A folding two-blade propeller that turns clockwise, seen from above, lifts one corner of a farm drone: 90 N a blade in hover at about 2,300 rpm, 185 N at peak, and 3,270 rpm at most. Each blade turns 100° either way on an 8 mm bolt 36 mm from the shaft, between hub plates 12.4 mm apart with a 0.5 mm shim on each; it must hold a steel bush, 11.4 mm long and 17 mm across, stepped to 14, and pressed onto it an aluminium tang, 3 mm thick, 29 mm wide and reaching 50 mm outward, with six 5 mm holes and a 4 mm locating hole at 43 mm. The tip may reach 600 mm from the shaft, rain and sun are normal, 8,000 are needed a year, and the moulding shop doesn't run carbon-filled plastics.

Moulding gives 8,000 equal blades a year. I use glass-filled PBT because water doesn't soften it, and mould it over the bush and tang. With them a blade weighs about 205 g and pulls about 5.4 kN at top speed; the metal takes most of this past the bolt, and the plastic keys through the tang's holes.

The root is 36 mm wide and 11 mm thick, so the bush stands 0.2 mm proud on each face and takes the friction of the bolt. Its end is round about the bolt, for folding. A pin of the mould locates the tang through its 4 mm hole.

The tip runs at 546 mm from the shaft. The chord grows to 76 mm at 210 mm from the bolt and falls to 13 mm at the tip, while the pitch falls from 14° at 140 mm to 8°. Beyond the root's taper the section is at most 6.5 mm thick, and thickest at a fifth of the chord. This keeps the mass forward, against flutter, which a whirl test must still prove. The tip rises 13 mm, so that the spin carries part of the lift's bending.

The model, in CadQuery:

```python
"""Blade CW: x runs outward from the bolt's axis, 36 mm from the shaft, and z up from the root's underside."""

import cadquery as cq
from math import cos, radians, sin, tan

BOTH = (-1, 1)
DRAFT = 1
BLADE_PIVOT = 36
PROP_D = 1092
ROOT_W = 36
ROOT_T = 11
ROOT_L = 26
ROOT_BUSH_D = 17
ROOT_BUSH_SEAT = 14
TANG_W, TANG_L, TANG_T, TANG_KEY_D, TANG_PIN = 29, 50, 3, 5, (4, (43, 0))
TANG_KEYS = [(x, j * 7) for x in (17, 27, 37) for j in BOTH]
ROOT_BUSH_L = 11.4  # with its washers and both 4 mm hub plates the bush is 0.4 higher than the bolt's 20 mm shoulder, so the nut sets its friction
BLADE_ROWS = [(ROOT_L, ROOT_W, 0, ROOT_T, ROOT_T, 0, 0), (39, 37.5, 0, 7.8, 7.8, 0, 0), (52, 40, 1, 6.5, 6, 0, 0), (90, 58, 11, 6.5, 2.6, -2, 0.5),
              (140, 72, 14, 6.5, 1.2, -3, 1), (210, 76, 13, 6.5, 1, -4, 2), (290, 70, 11.5, 6.4, 1, -4, 3),
              (370, 60, 10, 5.7, 1, -5, 4.5), (430, 50, 9, 4.3, 1, -7, 6), (470, 40, 8.5, 3, 1, -9, 7.5),
              (495, 28, 8, 2.2, 1, -11, 10), (PROP_D / 2 - BLADE_PIVOT, 13, 8, 1.6, 1, -14, 13)]
BLADE_CAMBER, BLADE_BELLY = 0.05, 0.2  # thickest at a fifth of the chord: the mass lies forward, against flutter


def blade_section(x, chord, angle, thick, edge, sweep, rise):
    """Points of the upper and the lower face, from the leading to the trailing edge."""
    faces = []
    for side in (1, -1):
        points = []
        for u in (0, 0.04, 0.12, 0.3, 0.55, 0.8, 1):
            belly = (u / BLADE_BELLY) ** 0.5 * ((1 - u) / (1 - BLADE_BELLY)) ** 2
            camber = 4 * BLADE_CAMBER * chord * u * (1 - u) * (1 - edge / thick)
            v, w = chord * (0.5 - u), camber + side * (edge + (thick - edge) * belly) / 2
            lean = (2 * u - 1) * -edge * tan(radians(2 * DRAFT)) * (side > 0)
            points.append(cq.Vector(x, sweep + v * cos(radians(angle)) - lean, ROOT_T / 2 + rise + w + v * sin(radians(angle))))
        faces.append(points)
    return faces


ROOT_BUSH_Z, TANG_Z = (ROOT_T - ROOT_BUSH_L) / 2, (ROOT_T - TANG_T) / 2
ROOT_BUSH_PROFILE = [(ROOT_BUSH_D / 2, ROOT_BUSH_Z), (ROOT_BUSH_D / 2, TANG_Z), (ROOT_BUSH_SEAT / 2 + 0.02, TANG_Z),
                     (ROOT_BUSH_SEAT / 2 + 0.02, ROOT_BUSH_Z + ROOT_BUSH_L - 0.4), (ROOT_BUSH_SEAT / 2 - 0.2, ROOT_BUSH_Z + ROOT_BUSH_L)]


def make_blade_tang():
    """It carries most of the blade's pull, 5.4 kN at top speed, past the eye."""
    r, corner = TANG_W / 2, 8
    return (
        cq.Workplane("XY", origin=(0, 0, TANG_Z))
        .moveTo(0, -r)
        .lineTo(TANG_L - corner, -r)
        .tangentArcPoint((TANG_L, -r + corner), relative=False)
        .lineTo(TANG_L, r - corner)
        .tangentArcPoint((TANG_L - corner, r), relative=False)
        .lineTo(0, r)
        .threePointArc((-r, 0), (0, -r))
        .close()
        .pushPoints([(0, 0)]).circle(ROOT_BUSH_SEAT / 2)
        .pushPoints([TANG_PIN[1]]).circle(TANG_PIN[0] / 2)
        .pushPoints(TANG_KEYS).circle(TANG_KEY_D / 2)
        .extrude(TANG_T)
    )


def make_blade_ccw():
    """Blades are weighed about their bush and paired within 0.02 g m; the heavier one is trimmed at its tip."""
    sections = []
    for row in BLADE_ROWS:
        upper, lower = blade_section(*row)
        sections.append(cq.Wire.assembleEdges([
            cq.Edge.makeSpline(upper),
            cq.Edge.makeLine(upper[-1], lower[-1]),
            cq.Edge.makeSpline(lower[::-1]),
            cq.Edge.makeLine(lower[0], upper[0]),
        ]))
    r = ROOT_W / 2
    root = (
        cq.Workplane("XY")
        .moveTo(0, -r)
        .lineTo(ROOT_L + 5, -r)
        .lineTo(ROOT_L + 5, r)
        .lineTo(0, r)
        .threePointArc((-r, 0), (0, -r))
        .close()
        .extrude(ROOT_T, taper=2 * DRAFT)
        .cut(cq.Workplane("XY", origin=(ROOT_L, 0, 0)).box(10, 2 * ROOT_W, 4 * ROOT_T, centered=(False, True, True)))
    )
    # a flat land for the gate; the melt meets again on the bush's unloaded side
    land = cq.Workplane("XY", origin=(-r, 0, 0)).box(2, 6, 3.6, centered=(False, True, False))
    bush = (
        cq.Workplane("XZ")
        .polyline([(0, ROOT_BUSH_Z), *ROOT_BUSH_PROFILE, (0, ROOT_BUSH_Z + ROOT_BUSH_L)])
        .close()
        .revolve(360, (0, 0, 0), (0, 1, 0))
    )
    pin = cq.Workplane("XY").pushPoints([TANG_PIN[1]]).circle(TANG_PIN[0] / 2).extrude(TANG_Z + TANG_T)
    return (
        root
        .union(cq.Workplane(obj=cq.Solid.makeLoft(sections)))
        .union(land)
        .cut(bush)
        .cut(make_blade_tang())
        .cut(pin)
    )


result = make_blade_ccw().mirror("XZ")
```
